On each face of an omnidirectional wheel a steel side plate, 3.04 mm thick, carries the rollers, and this part presses it onto the aluminium hub. From the wheel's axis: the hub's face is 100 mm across, with six M4 threads on an 88 mm circle; the side plate is centred on a 78 mm pilot that ends just below the plate's outer face; and the hub's open cup, 74 mm across, must stay free for a 38 mm disc and its screw. The joint passes 30 N m, half of the wheel's peak torque. This is the outermost face of the vehicle, it meets floor dust and passing feet, and no screw head may stand proud. 240 are needed a year.

The joint should hold by friction, not by screws in shear. 30 N m at a radius of 44 mm is 682 N. At a friction of 0.15 that needs 4.5 kN of clamping, or 760 N a screw, which an M4 gives easily. The ring spreads that force over the plate.

It is a flat aluminium ring, laser cut from 3.42 mm sheet, tumbled and anodised. Countersunk screws keep the face smooth. Their heads sink 2.2 mm, so 1.2 mm of metal stays under them. A sheet of 1.9 mm would be cut through.

The bore is 74 mm, flush with the hub's cup, so the disc and its screw pass. The outside is 104 mm, a little over the hub's face. That leaves 2.5 mm inside the countersinks and 3.5 mm outside them.

The model, in CadQuery:

```python
"""Hub ring."""

import cadquery as cq

CLEAR = {2: 2.4, 2.5: 2.9, 3: 3.4, 4: 4.5, 5: 5.5, 6: 6.6, 8: 9}
SUNK_HEAD = 2.24  # ISO 10642 head over thread diameter

RING_T = 3.42
HUB_D = 100
HUB_CUP = 74
HUB_CIRCLE = 88

clamp = (
    cq.Workplane("XY")
    .circle((HUB_D + 4) / 2)
    .circle(HUB_CUP / 2)
    .extrude(RING_T)
    .faces(">Z")
    .workplane(origin=(0, 0, RING_T))
    .polarArray(HUB_CIRCLE / 2, 0, 360, 6)
    .cskHole(CLEAR[4], SUNK_HEAD * 4, 90)
)

result = clamp
```
